We need the rear half of a robot's roof, 100 a year, to keep rain off the electronics. Lengths run back from the robot's middle, heights from the ground. The rim sits at 413 mm on the side panels, 195 either side of the centre line; behind 290 nothing carries it, and it stands in the tail's opening, back to 393, with a gap of 0.6 all round. At 17.5 the roof meets the front half in a rubber joining strip for 3 mm sheet, where the crown is about 468 high. Leads below reach 438. At 268 a stop button (22 mm thread) stands on the centre line and a 12 mm button 27.5 beside it, and two posts at ±45, with their tops at 459, take M5 screws. Two M12 antennas, 26 mm across the base, stand upright at 190, ±140. Pressing the stop button takes about 30 N.

A shell this size, 390 mm wide and some 375 long, is too few a year for an injection mould and slow to print. I vacuum form it from 4 mm ABS sheet, which thins to about 3 and so fits the joining strip. Then it is routed and painted.

Forming wants slopes and round edges. The skirt leans in by 0.8 mm over its first 10 and far more above that, and the crown's edge has a 7 mm radius.

The crown is curved, so buttons and antennas need flats. Each antenna stands on a round pad at 456, whose flat top is 30 mm across. The two buttons share one long pad at 462, which also lies on the posts.

With the posts 90 mm apart, a 30 N press bends the pad with 675 N mm. Across the 22 mm left beside the button's hole that is about 21 MPa, half of what ABS bears. The holes are routed after forming: 22.3, 12.2, 12.5 for the antennas and 5.5 for the posts.

The model, in build123d:

```python
"""Rear bonnet."""

import functools
import math
from build123d import *

CLEAR = {1.6: 1.8, 2: 2.4, 2.5: 2.9, 3: 3.4, 4: 4.5, 5: 5.5, 6: 6.6, 8: 9.0}
SHELL_Y = 290
RIM_Z = 413
BONNET_WALL, BONNET_R = 3, 7  # 4 mm sheet as formed
BONNET_PLAN = [(0, -393), (60, -390), (110, -379), (160, -344), (195, -SHELL_Y)]
BONNET_X = [0, 45, 85, 108, 128, 165, 205]
BONNET_ROWS = {-400: (432, 431, 429, 426, 422, 415, 405), -345: (448, 447, 446, 445, 440, 432, 420), -270: (454, 454, 454, 454, 448, 441, 428), -150: (463, 463, 464, 464, 456, 447, 433),
               -20: (468, 468, 469, 469, 459, 450, 436), 130: (467, 467, 468, 467, 457, 448, 434), 270: (458, 458, 457, 455, 448, 440, 427), 400: (432, 431, 429, 426, 422, 415, 405)}
BONNET_LIP = [(RIM_Z, 0), (423, 0.8), (480, 44)]  # height and inset of the skirt
ANTENNA_X = 140
ANTENNA_Y = 190
ANTENNA_Z = 456
STOP_Y = 268
STOP_Z = 462
POST_X = 45
RELEASE_X = 27.5
RELEASE_D = 12
SEAM_GAP = 1
BONNET_SEAM = 17
X, Y, Z = Vector(1, 0, 0), Vector(0, 1, 0), Vector(0, 0, 1)


def at(point, z_dir=Z, x_dir=None):
    """A place: its origin, where its z points and, if it matters, where its x points."""
    z_dir = Vector(z_dir).normalized()
    x_dir = Vector(x_dir or (X if abs(z_dir.X) < 0.9 else Y))
    return Location(Plane(Vector(point), x_dir - z_dir * x_dir.dot(z_dir), z_dir))


def both_sides(half):
    """A symmetric outline from its right half."""
    return [*half, *((-u, v) for u, v in half[::-1] if u)]


def outline(points, plane=Plane.XY):
    """A face through (u, v) corners; a third number rounds that corner."""
    face = Face(Wire.make_polygon([p[:2] for p in points]))
    for u, v, r in (p for p in points if len(p) > 2):
        face = face.fillet_2d(r, [min(face.vertices(), key=lambda c: math.hypot(c.X - u, c.Y - v))])
    return plane * face


def rectangle(u0, u1, v0, v1, r=0):
    return [(u, v, r) if r else (u, v) for u, v in ((u0, v0), (u1, v0), (u1, v1), (u0, v1))]


def turned(points):
    """A solid of revolution about z from (radius, z) corners."""
    return Solid.revolve(outline(points, Plane.XZ), 360, Axis.Z)


def rod(d, start, end):
    way = Vector(end) - Vector(start)
    return Solid.make_cylinder(d / 2, way.length, Plane(at(start, way)))


def drill(d, depth, points, into=-Z):
    add([rod(d, p, Vector(p) + into * depth) for p in points], mode=Mode.SUBTRACT)


def bonnet_plan(inset, z):
    """The bonnet's outline at one height: bowed ends and straight sides."""
    half = [Vector(x, y) for x, y in BONNET_PLAN]
    ways = [X, *((b - a).normalized() for a, b in zip(half, half[2:])), (half[-1] - half[-2]).normalized()]
    inward = [Z.cross(w) for w in ways]
    inward[-1] = (inward[-1] - X) / (1 - inward[-1].X)
    right = [p + n * inset + Z * z for p, n in zip(half, inward)]
    front = [Vector(-p.X, p.Y, z) for p in right[:0:-1]] + right
    back = [Vector(-p.X, -p.Y, z) for p in front]
    steps = list(range(len(front)))
    return Wire([Edge.make_spline(front, parameters=steps), Edge.make_line(front[-1], back[0]), Edge.make_spline(back, parameters=steps), Edge.make_line(back[-1], front[0])])


@functools.cache
def crown(inset=0.0):
    """The bonnet's top, lofted through its cross sections."""
    wires = []
    for y, heights in BONNET_ROWS.items():
        points = [Vector(x, y, z) for x, z in both_sides(list(zip(BONNET_X, heights))[::-1])]
        if inset > 0:
            top = crown().faces().filter_by(GeomType.BSPLINE).sort_by(Axis.Z)[-1]
            points = [p - Z * inset / abs(top.normal_at(p).Z) for p in points]
        else:
            points = [p - Z * inset for p in points]
        a, b = points[0], points[-1]
        under = Wire.make_polygon([b, (b.X, y, 370), (a.X, y, 370), a], close=False)
        wires.append(Wire([Edge.make_spline(points, parameters=[-p.X for p in points]), *under.edges()]))
    return Solid.make_loft(wires)


@functools.cache
def bonnet_body(inset=0.0, foot=RIM_Z):
    """The bonnet as a solid, or the room under it, with flat pads for antennas and stop button."""
    (_, low), (knee, middle), (top, high) = BONNET_LIP
    rings = [bonnet_plan(low + inset - (RIM_Z - foot) * 0.08, foot), bonnet_plan(middle + inset * 1.05, knee - inset / 3), bonnet_plan(high + inset * 1.05, top - inset / 3)]
    body = (crown(inset) & Solid.make_loft(rings, ruled=True)).solid()
    body = body.fillet(BONNET_R - inset, max(body.faces().filter_by(GeomType.BSPLINE), key=lambda f: f.area).edges())
    pad = turned([(0, -24), (42 - inset * 1.4, -24), (18 - inset * 0.4, -inset, BONNET_R - inset), (0, -inset)])
    wide = Solid.make_loft([outline(rectangle(-POST_X - r, POST_X + r, STOP_Y - r, STOP_Y + r, r - 1), Plane.XY.offset(STOP_Z - drop)).outer_wire() for r, drop in ((36 - inset * 1.4, 14), (22 - inset * 0.4, inset))], ruled=True)
    wide = wide.fillet(BONNET_R - inset, wide.faces().sort_by(Axis.Z)[-1].edges())
    return body.fuse(wide, *(Pos(s * ANTENNA_X, ANTENNA_Y, ANTENNA_Z) * pad for s in (-1, 1)))


@functools.cache
def bonnet_half(end):
    """What lies ahead of the seam (-1) or behind it (1)."""
    skin = bonnet_body().cut(bonnet_body(BONNET_WALL, RIM_Z - 5))
    return skin.split(Plane((0, BONNET_SEAM + end * SEAM_GAP / 2, 0), z_dir=Y * end), keep=Keep.TOP)


with BuildPart() as bonnet:
    add(bonnet_half(1))
    drill(22.3, 60, [(0, STOP_Y, 490)])  # 22 mm panel button
    drill(RELEASE_D + 0.2, 60, [(RELEASE_X, STOP_Y, 490)])  # 12 mm panel button
    drill(12.5, 60, [(s * ANTENNA_X, ANTENNA_Y, 490) for s in (-1, 1)])
    drill(CLEAR[5], 60, [(s * POST_X, STOP_Y, 490) for s in (-1, 1)])

result = bonnet.part
```
